- Make the part that holds a welding robot's torch cable up and out to the side, clear of the moving torch.
- It stands in a steel socket on the robot's elbow: 8 mm reamed bore, 21 mm deep.
- A 3 mm cross pin passes through the socket 14 mm inside its mouth. The pin lies in the plane of the sideways offset.
- From the mouth's centre, the cable hangs 300 mm ahead along the bore and 125 mm to the side.
- Cable load: 15 N, in any direction as the arm swings. The tip should give no more than 5 mm.
- Hot spatter, and now and then a snagged cable.
- Yearly need: 1,500.

One bent round rod joins socket and cable without a weld. Its diameter is the socket's 8 mm. It runs straight for 26 mm, of which 20 sit in the bore, turns 24° on a 40 mm radius, and goes on straight for 303 mm. The tip then lies 299 mm ahead of the mouth and 127 mm aside. A loose loop would slide off the plain tip as the arm swings, so the cable hangs in a short bought steel hanger, whose 8 mm split clamp is screwed tight on the tip. With 1,000 N in its M5 screw and a friction of 0.1, the clamp's two halves hold 2 × 0.1 × 1,000 = 200 N along the rod, against the cable's 15 N.

The longest lever from mouth to tip is √(299² + 127²) = 325 mm. With 15 N the bending stress at the mouth is 15 × 325 / 50.3 = 97 MPa, which leaves 42CrMo4 a wide margin for a snag. The tip gives about 4 mm; a rod of 6 mm would give about 13.

The 3 mm pin hole is 6 mm from the root, deep in the socket and away from the highest bending. It lies in the plane of the bend, so the pin also holds the bend in the plane of the sideways offset. It fits just as well with the rod half a turn round, so the fitter must see that the tip points to the cable's side before driving it in. The rod is bent cold, drilled and painted, all but the 20 mm that sit in the bore: paint there would keep it out of the reamed 8 mm.

The part in CadQuery (millimetres):

```python
"""Support rod. The origin is the centre of its root end, 20 mm inside the socket's mouth; x runs out along the bore, and the rod bends toward -z."""

import math
import cadquery as cq

ROD_D = 8
ROD_STRAIGHT = 26
ROD_DROOP = 24
ROD_BEND = 40
ROD_REACH = 303  # the cable's hanger is clamped on its plain end
ROD_PIN_X = 6
ROD_PIN_D = 3


def make_support_rod():
    droop = math.radians(ROD_DROOP)
    path = (
        cq.Workplane("XZ")
        .moveTo(0, 0)
        .lineTo(ROD_STRAIGHT, 0)
        .tangentArcPoint(
            (ROD_BEND * math.sin(droop), -ROD_BEND * (1 - math.cos(droop))),
            relative=True,
        )
        .polarLine(ROD_REACH, -ROD_DROOP)
        .wire()
    )
    rod = cq.Workplane("YZ").circle(ROD_D / 2).sweep(path)
    pin_hole = (
        cq.Workplane("XY")
        .center(ROD_PIN_X, 0)
        .circle(ROD_PIN_D / 2)
        .extrude(ROD_D, both=True)
    )
    return rod.cut(pin_hole)


result = make_support_rod()
```
